A robot carriage finds its zero on a 12 m rail when an inductive sensor passes over a target. Design that target. It is welded to the upright outer face of a steel shield; 300 a year.

Measure y outward from the shield's face and z up from the sensors' underside. Two sensors travel side by side. The home sensor covers y = 14 to 30 and is 36 mm long in the direction of travel. A safety limit sensor covers y = 30 to 46 and must not see this piece. Both have a range of 8 mm. The piece's top will be set at z = -3. The shield's face is flat below z = -1.

The carriage may pass at 500 mm/s, and the controller wants a signal of at least 0.1 s. Spatter and dust fall on it.

The reach outward is the size that matters. At 25 mm the dog passes the home sensor's middle, at y = 22, and covers 11 of its 16 mm. It ends 5 mm short of the limit sensor; a test must show that this is enough.

Along the rail it is 60 mm long. At 500 mm/s the signal lasts about 60 / 500 = 0.12 s, and the sensor's 36 mm face is fully covered on the way.

Ten millimetres of thickness give a solid edge for a fillet weld, and the whole height lies on the flat part of the shield.

It is a piece of S235 flat bar, sawn to length. Steel is what an inductive sensor sees best, and it welds to the shield. It needs no holes, because its place is set when it is welded, and it is painted with the rail.

The model, in CadQuery:

```python
"""Home dog, drawn about its own middle, which stands at y = 12.5 and z = -8 in the brief's measure. x runs along the rail."""

import cadquery as cq

HOME_DOG = (60, 25, 10)

result = cq.Workplane("XY").box(*HOME_DOG)
```
